A casualty's head and lower legs rest on flat cross straps, stretched between the two rails of a stretcher trailer.

The rails are 40 mm wide, with their outer faces 620 mm apart. On the middle of each rail's top sits a threaded M6 insert, so the fixing points are 580 mm apart. The insert's flat head, 13 mm across, stands 1.5 mm above the rail. A bolt with an 18 mm washer goes in at each end. The straps follow each other at a spacing of 93 mm at the head, and nothing should stick out past the rails' outer faces.

One strap carries up to 100 N. It has to be kind to bare skin, wash clean of blood and mud, and stand sun and rain. Units will replace single straps in the field. There are eight on a trailer, 800 a year.

Webbing soaks up blood and is slow to clean; sheet metal is hard and cold. Rubber belting with two polyester plies washes off on its faces, and the plies stop it from stretching much. EPDM stands sun and rain.

The strap is cut to 619 × 40 × 8 mm, 1 mm shorter than the bed is wide, and leaves 53 mm between neighbours at the head. Its ends are half round, so no corner lifts or catches. Two 6.6 mm holes lie 580 mm apart, under washers that spread the bolts' grip. The rubber yields over the inserts' 1.5 mm heads.

A flat strap pulls hard on its bolts. If it gives only 20 mm under 100 N, each end sees 50 × 270 / 20 = 675 N. Beside the hole 33 mm of belting remain, and at 250 N per mm of width they hold 8.3 kN. How well the rubber grips round the bolt still needs a test.

One steel-rule die cuts outline and holes in a single stroke, which pays at 800 a year. But it leaves both plies bare all round the edge and in the holes, where they can soak up blood. So all cut edges, in the holes too, are wiped clean and brushed with a flexible sealant made for EPDM, which many others don't stick to. It cures before the straps are packed, spares included. The coat is 0.2 mm thick: it leaves 6.2 mm in the holes for the M6 bolts, and makes the strap 619.4 mm long, still within the rails' outer faces. A strap whose coat cracks or peels has to be replaced.

CAD program (build123d, mm):

```python
"""Taut strap."""

import math
from build123d import *

CLEAR = {3: 3.4, 4: 4.5, 5: 5.5, 6: 6.6, 8: 9, 10: 11, 12: 13, 16: 17}
BED_W = 620
RAIL_W = 40
RAIL_Y = (BED_W - RAIL_W) / 2
STRAP_W = 40
STRAP_T = 8
SEALANT_ROOM = 0.5  # at each end; all cut edges are brushed with 0.2 of sealant, which stays undrawn
CUT = Mode.SUBTRACT


def circle_of(pcd, count, start=0, at=(0, 0)):
    turns = [math.radians(start + k * 360 / count) for k in range(count)]
    return [(at[0] + pcd / 2 * math.cos(a), at[1] + pcd / 2 * math.sin(a)) for a in turns]


def holes(d, places):
    with BuildSketch() as sketch:
        with Locations(*places):
            Circle(d / 2)
    return sketch.sketch


STRAP_BOLTS = circle_of(2 * RAIL_Y, 2, 90)


def strap_outline():
    with BuildSketch() as strap:
        SlotOverall(BED_W - 2 * SEALANT_ROOM, STRAP_W, rotation=90)
        add(holes(CLEAR[6], STRAP_BOLTS), mode=CUT)
    return strap.sketch


with BuildPart() as strap:
    extrude(strap_outline(), STRAP_T)

result = strap.part
```
